- Body of a valve linkage: stands on the valve, holds the stem's drive and carries an actuator in front.
- Datum: valve axis; x right, y back, z up.
- Bottom: a collar's 32 mm neck turns in it, with its shoulder at z 13.2. A stiffening plate, 69.3 mm wide (y -24.9 to 24), lies inside and is joined to both sides. Two M4 screws at x ±20 pass down to the shoulder and are turned from behind.
- Front wall, inner face y -28: bush of 15.875 mm at x -12, z 113; two guides on M4 screws at x 10.5, z 96 and 130; M6 stud at x 70, z 113, loaded with 85 N.
- Left side: M4 screws to the rear cover at y 6, z 92 and 145. That cover also closes the right side above z 65.
- The actuator's back is at y -33; a pin in it reaches y -31.5.
- 1,000 N along the axis, both ways.
- Damp plant rooms; 5,000 a year.

Bush, stud, guides and collar all have to keep their places relative to one another, so I put them in one piece of sheet: stainless 304, 3.04 mm thick, laser-cut and folded. That needs no tool of its own at 5,000 a year, and stainless stands the damp without a coating. The wall's outer face comes to y -31, half a millimetre clear of the actuator's pin. Screw heads would foul the actuator, so the guide holes are countersunk.

The left side is folded over the full height. On the right the front wall runs on flat to x 116 to carry the stud, so that side is folded only up to z 60.4, and a 3.6 mm relief ends the bend. Inside radii equal the sheet's thickness. The foot is folded back from the front wall, with a 32.3 mm hole for the neck and a 4.5 mm slot that lets the lock screws through. The bush's seat is reamed after folding.

The part in FreeCAD (millimetres):

```python
"""Frame."""

import math

import FreeCAD as App
import Part
from FreeCAD import Vector

HEIGHT, FOOT_Z, SIDE, FRONT, BACK = 165, 14, 38, -31, 14
SHEET, SHEET_R = 3.04, 3.04
PLATE_END, PLATE_LOW, RELIEF = 116, 64, 3.6
SIDE_LOW, FOOT_HALF, FOOT_END, HEEL = 20.5, 31.5, 26, 2  # behind HEEL the sides reach down to the foot
SIDE_SCREWS = [(6, 145), (6, 92)]
SHAFT_X = -12
SHAFT_Z = 113
SHAFT_D = 12.7
NECK_D = 32
NECK_PLAY = 0.3
LOCK_SCREWS = [(-20, 0), (20, 0)]
FRONT_BUSH = (SHAFT_D, 15.875, 6.35, 22.2, 1.6)
GUIDE_X = 10.5
GUIDE_Z = (SHAFT_Z - 17, SHAFT_Z + 17)
TAIL_STUD = 82

X, Y, Z = Vector(1, 0, 0), Vector(0, 1, 0), Vector(0, 0, 1)


def bend(centre, out, up, thickness, radius, length):
    """A right-angle bend in sheet: the wall arrives along out and the flange leaves along up. It runs from centre along up x out."""
    outer, mid = radius + thickness, math.sqrt(0.5)
    middle = (out - up) * mid
    profile = Part.Wire([
        Part.Arc(centre + out * radius, centre + middle * radius, centre - up * radius).toShape(),
        Part.LineSegment(centre - up * radius, centre - up * outer).toShape(),
        Part.Arc(centre - up * outer, centre + middle * outer, centre + out * outer).toShape(),
        Part.LineSegment(centre + out * outer, centre + out * radius).toShape(),
    ])
    return Part.Face(profile).extrude(up.cross(out) * length)


def edges_along(shape, direction):
    """The straight edges of a shape that run along direction."""
    return [
        e for e in shape.Edges
        if len(e.Vertexes) == 2
        and (e.Vertexes[1].Point - e.Vertexes[0].Point).cross(direction).Length < 1e-6
    ]


def countersunk(at, direction, diameter, head, depth):
    """The cutter for a 90 degree countersunk hole that enters at a point."""
    hole = Part.makeCylinder(diameter / 2, depth, at, direction)
    return hole.fuse(Part.makeCone(head / 2, diameter / 2, (head - diameter) / 2, at, direction))


x, y, z = SIDE - SHEET - SHEET_R, FRONT + SHEET + SHEET_R, FOOT_Z + SHEET + SHEET_R  # where the bends start

outline = Part.makePolygon([
    Vector(px, FRONT, pz)
    for px, pz in [
        (x, PLATE_LOW),
        (PLATE_END, PLATE_LOW),
        (PLATE_END, HEIGHT),
        (-x, HEIGHT),
        (-x, SIDE_LOW),
        (-FOOT_HALF, SIDE_LOW),
        (-FOOT_HALF, z),
        (FOOT_HALF, z),
        (FOOT_HALF, SIDE_LOW),
        (x, SIDE_LOW),
        (x, PLATE_LOW - RELIEF),
    ]
])
relief = Part.Arc(
    Vector(x, FRONT, PLATE_LOW - RELIEF),
    Vector(x - RELIEF / 2, FRONT, PLATE_LOW - RELIEF / 2),
    Vector(x, FRONT, PLATE_LOW),
).toShape()
plate = Part.Face(Part.Wire(outline.Edges + [relief])).extrude(Y * SHEET)
plate = plate.makeFillet(5, [e for e in edges_along(plate, Y) if e.CenterOfMass.x > PLATE_END - 0.01])
plate = plate.cut(Part.makeCylinder(FRONT_BUSH[1] / 2, SHEET, Vector(SHAFT_X, FRONT, SHAFT_Z), Y))
plate = plate.cut(Part.makeCylinder(3.3, SHEET, Vector(SHAFT_X + TAIL_STUD, FRONT, SHAFT_Z), Y))

sides = []
for at, top in ((-SIDE, HEIGHT), (SIDE - SHEET, PLATE_LOW - RELIEF)):
    points = [(y, SIDE_LOW), (HEEL, SIDE_LOW), (HEEL, FOOT_Z), (BACK, FOOT_Z), (BACK, top), (y, top)]
    profile = Part.makePolygon([Vector(at, py, pz) for py, pz in points + points[:1]])
    side = Part.Face(profile).extrude(X * SHEET)
    sides.append(side.makeFillet(1.5, [e for e in edges_along(side, X) if abs(e.CenterOfMass.y - HEEL) < 0.01]))

bends = [
    bend(Vector(-x, y, SIDE_LOW), -X, Y, SHEET, SHEET_R, HEIGHT - SIDE_LOW),
    bend(Vector(x, y, PLATE_LOW - RELIEF), X, Y, SHEET, SHEET_R, PLATE_LOW - RELIEF - SIDE_LOW),
    bend(Vector(FOOT_HALF, y, z), -Z, Y, SHEET, SHEET_R, 2 * FOOT_HALF),
]

foot_side = [
    (FOOT_HALF, y),
    (FOOT_HALF, HEEL),
    (SIDE - SHEET - 0.3, HEEL),
    (SIDE - SHEET - 0.3, BACK + 0.5),
    (SIDE, BACK + 0.5),
    (SIDE, FOOT_END),
]
points = foot_side + [(-px, py) for px, py in reversed(foot_side)]
profile = Part.makePolygon([Vector(px, py, FOOT_Z) for px, py in points + points[:1]])
foot = Part.Face(profile).extrude(Z * SHEET)
foot = foot.makeFillet(2, [e for e in edges_along(foot, Z) if e.CenterOfMass.y > FOOT_END - 0.01])
foot = foot.cut(Part.makeCylinder((NECK_D + NECK_PLAY) / 2, SHEET, Vector(0, 0, FOOT_Z)))

# lets the lock screws through
slot = Part.makeBox(2 * LOCK_SCREWS[1][0], 4.5, SHEET, Vector(LOCK_SCREWS[0][0], -4.5 / 2, FOOT_Z))
slot = slot.multiFuse([Part.makeCylinder(4.5 / 2, SHEET, Vector(px, py, FOOT_Z)) for px, py in LOCK_SCREWS])
foot = foot.cut(slot.removeSplitter())

frame = plate.multiFuse(sides + bends + [foot]).removeSplitter()

for sy, sz in SIDE_SCREWS:
    frame = frame.cut(countersunk(Vector(-SIDE, sy, sz), X, 4.5, 9, SHEET))
for at in GUIDE_Z:
    frame = frame.cut(countersunk(Vector(GUIDE_X, FRONT, at), Y, 4.5, 9, SHEET))

result = frame.removeSplitter()
Part.show(result)
```
